When a surge plug overheats, solder melts and a spring strip lifts off its contact. This part must then put insulation into the gap and show red. Millimetres: x from the plug's centre, z from its underside, depth forward from an upright wall.

- Contact: 5 square at x −3, z 27, flush with the wall.
- Strip: 0.3 thick on the wall, x −8 to 2, top z 30.5. Above z 29.3 it turns forward, to depth 1.15. Its right edge holds this part back; freed, it lifts at least 3.3, perhaps late.
- Spring: 3.6 across, fixed end at x 17.35, z 33.85, depth 2.85. It pushes left with 4.5 N at 14 long and 1.2 N after 12.5 of travel.
- Frame: room from z 18.9 to 36.85, depth 5.8. Its top is open from x −14.3 to 4; the left end is the stop.
- Viewing window: x −18.5 to −15.2, 11.6 wide, centred 1.8 behind the wall's face. Space beneath: z 37.9 to 39.3.
- V-0 beside a 138 °C joint; 400,000 a year.

Three jobs share one 12.5 mm stroke: holding the spring, insulating the contact and showing red. One moulding does all three, so the flag can't move without the shutter. PBT-GF30 stays stiff beside a joint that melts at 138 °C, and red material needs no paint.

The shutter is 1 mm thick and 17.7 mm high. After the stroke it covers x −10.5 to 3.4, at least 3.9 mm beyond the contact on every side. Its leading edge has a flat that rests against the strip. The slide has 0.3 mm of play in depth, as much as the strip is thick, so it's the strip's turned-up tip that keeps the shutter from riding over it. A bevel in front of the flat wedges the strip away if it lifts late.

The spring needs 14 mm even when compressed, so it sits inside the slide, in a barrel 12.5 mm deep. The barrel fills 5.5 mm of the 5.8 mm depth. A rib down the rear edge is equally deep and keeps the shutter close to the wall.

An arm rises through the frame's open top, and its left edge meets the stop. It carries a 5 × 12.8 mm flag, which waits more than 9 mm from the window until the slide trips.

The part in CadQuery (millimetres):

```python
"""Trip slide. Spring barrel, red flag, and the shutter whose bevelled edge goes between strip and contact.

The wall's face is at y = -1.8, and depth runs from it toward -y.
"""

import math

import cadquery as cq

DRAFT = 0.5
PLAY = 0.2
RIB = 1.2
BLADE_T = 0.8
PANE_W = 12.8
FRAME_L = 36.9
FRAME_W = 14.7
FRAME_H = 37.9
VARISTOR = 34
DISC_T = 4
BACK_Y = 4.6
DISC_Y = BACK_Y - BLADE_T / 2 - DISC_T
WEB_Y = DISC_Y - BLADE_T - RIB
POCKET = VARISTOR + 0.7
JOINT_X = -3
STRIP_W = 10
TRIP = 12.5
FLAG_Z = (FRAME_H + 0.1, FRAME_H + 1.1)
FLAG_L = 5
PATCH_X = -14.3
SLIDE_X, SHUTTER_Z, BARREL_Z = (JOINT_X + STRIP_W / 2, 15.9), 19, (31, 36.7)
TRIP_SPRING_D = 3.6
TRIP_SPRING_L = 14
TRIP_Y = -4.65
TRIP_SPRING_Z = sum(BARREL_Z) / 2
TRIP_SEAT = POCKET / 2 - TRIP_SPRING_L


def block(x, y, z):
    """A rib. Along y it narrows from the first limit to the second."""
    root, tip = y
    return (
        cq.Workplane("XZ", origin=(0, root, 0))
        .moveTo(sum(x) / 2, sum(z) / 2)
        .rect(abs(x[1] - x[0]), abs(z[1] - z[0]))
        .extrude(root - tip, taper=DRAFT)
    )


nose, flag = PATCH_X + TRIP, TRIP - FRAME_L / 2 + PLAY
plate, deep = (WEB_Y - 0.1, WEB_Y - 1.1), (WEB_Y - 0.1, -FRAME_W / 2 - 0.05)

# bevel of the shutter: 0.5 off its thickness, 1.5 along its face
edge = SLIDE_X[0] + (plate[0] - plate[1]) * math.tan(math.radians(DRAFT))
bevel = (
    cq.Workplane("XY", origin=(0, 0, SHUTTER_Z))
    .polyline([(edge - 1.5, plate[1] + 1), (edge + 1.5, plate[1]), (edge - 1.5, plate[1])])
    .close()
    .extrude(BARREL_Z[1] - SHUTTER_Z)
)
spring = (
    cq.Workplane("YZ", origin=(SLIDE_X[1], 0, 0))
    .moveTo(TRIP_Y, TRIP_SPRING_Z)
    .circle(TRIP_SPRING_D / 2 + PLAY)
    .extrude(TRIP_SEAT - SLIDE_X[1], taper=DRAFT)
)

slide = (
    block(SLIDE_X, plate, (SHUTTER_Z, BARREL_Z[1]))
    .cut(bevel)
    .union(block(SLIDE_X, deep, BARREL_Z))
    .union(block((SLIDE_X[1] - 1, SLIDE_X[1]), deep, (SHUTTER_Z, BARREL_Z[1])))  # runs on the front of the slide's room, and keeps the shutter close to the wall
    .cut(spring)
    .union(block((nose, TRIP_SEAT), plate, (TRIP_SPRING_Z, FLAG_Z[1])))
    .union(block((flag + 1, TRIP_SEAT), (plate[0], 3), FLAG_Z))
)
for k in (-1, 1):
    slide = slide.union(block((flag, flag + FLAG_L), (plate[0], k * PANE_W / 2), FLAG_Z))

result = slide
```
